- Bearing for the free end of a robot vacuum's brush roller. The owner takes the roller out with it, then pulls it off to clear hair.
- Datum: the roller's end face, on its axis.
- Journal: PA6, 3.95 mm across and 6.5 mm long, from the end face outward.
- Seat: begins 4.3 mm out. It is 10.2 to 10.4 mm wide, narrowest at the top, and 10.1 mm high between a roof and a removable saddle. A stop stands 8.3 mm out.
- The bush must not turn in its seat, and must go in without a tool, any side up.
- Speed about 930 rpm; load about 2 N, and 8 N when the roller jams.
- Runs dry, in dust and wet hair.
- 60,000 a year.

A round bush would need a key to stop it turning. A square one can't turn in a square seat, and it fits in any of four positions, so nobody can put it in wrong.

It is 10 mm across the flats: 0.1 mm of play in height, where it carries the roller, and 0.2 mm or more across. The length of 7.5 mm fills the space from the roller's end to the stop, with 0.8 mm to spare, and covers 6 mm of the journal.

Acetal runs dry on nylon. 2 N on 3.95 x 6 mm is under 0.1 MPa, at 0.19 m/s, so heat is no concern. The bore is 4.1 mm, loose enough to pull off by hand with grit in it.

The corners are cut off and stand clear of the seat. One of them takes the mould's gate, so its scar can't tilt the bush.

The model, in CadQuery:

```python
"""Idle bush. A square block, a corner on x; in its seat it is turned by 45 degrees. Its cut corners stand clear of the seat, and one takes the gate.
z points outward, from the bush's inner end, which lies 0.5 mm out from the roller's end face."""

import math
import cadquery as cq

c = 11.6 / 2                     # the cut corners' distance from the axis
k = 10 / math.sqrt(2) - c        # half the width of a cut corner

# the block is true to size at its outer end and narrows toward z = 0
result = (
    cq.Workplane("YX", origin=(0, 0, 7.5))
    .polyline([(c, -k), (c, k), (k, c), (-k, c), (-c, k), (-c, -k), (-k, -c), (k, -c)])
    .close()
    .extrude(7.5, taper=0.5)
    .faces(">Z")
    .workplane()
    .hole(4.1)
)
```
